Along the battery bay of a trolley, the removable top sheets have nothing under their outer edges. Design the support for one side; we build 24 a year.

Measure x from the trolley's middle and y from its centre line. The side beam's flat inner face is at y = 736.5 mm and the bay's end walls are at x = ±477.3 mm. The sheets' undersides are 675 mm above the floor, and the space below is free down to 560 mm. The sheets are 4.8 mm thick and held by countersunk M6 x 16 screws at y = 715 mm. Two seams cross here, at x = -425 and 310 mm, and each sheet edge needs a screw 35 mm from its seam.

A fitter may stand on the edge: 1 kN on a 100 mm length.

A flat bar welded to the side beam does this with one saw cut and four tapped holes. It is 44.45 x 9.5 mm in S235.

The thickness comes from the thread. A 16 mm screw reaches 11 mm below the sheet, so an M6 thread right through 9.5 mm is fully used. It also carries the fitter: 1 kN at the free edge, 44 mm from the weld, gives 44 N m. Over 100 mm of bar that is 29 MPa.

The length is 950.6 mm, which leaves 2 mm to each end wall, so the bar drops in without fitting. The holes sit at x = -460, -390, 275 and 345 mm, a pair astride each seam, and within 1 mm of the bar's middle line.

The holes go right through, so the bar turned over serves on the other side of the trolley.

The model, in CadQuery:

```python
"""Sheet ledge. Its origin is at the bar's centre, and its -y edge is the one welded to the side beam."""

import cadquery as cq

T13 = 12.7
HALF_W = 800
BEAM_D = 63.5
BEAM_T = 9.525
IN_Y = HALF_W - BEAM_D
BULKHEAD_X = 490
SHEET_EDGE_Y = 715
LEDGE_W = 44.45
LEDGE_GAP = 2
GIRDER_SCREW_XS = (-1630, -1050, -460, -390, 275, 345, 1050, 1630)
LEDGE_SCREW_XS = GIRDER_SCREW_XS[2:6]

LEDGE_HOLES = [(x, IN_Y - LEDGE_W / 2 - SHEET_EDGE_Y) for x in LEDGE_SCREW_XS]

result = (
    cq.Workplane("XY")
    .box(2 * (BULKHEAD_X - T13 - LEDGE_GAP), LEDGE_W, BEAM_T)
    .faces(">Z")
    .workplane(origin=(0, 0, 0))
    .pushPoints(LEDGE_HOLES)
    .hole(6)
)
```
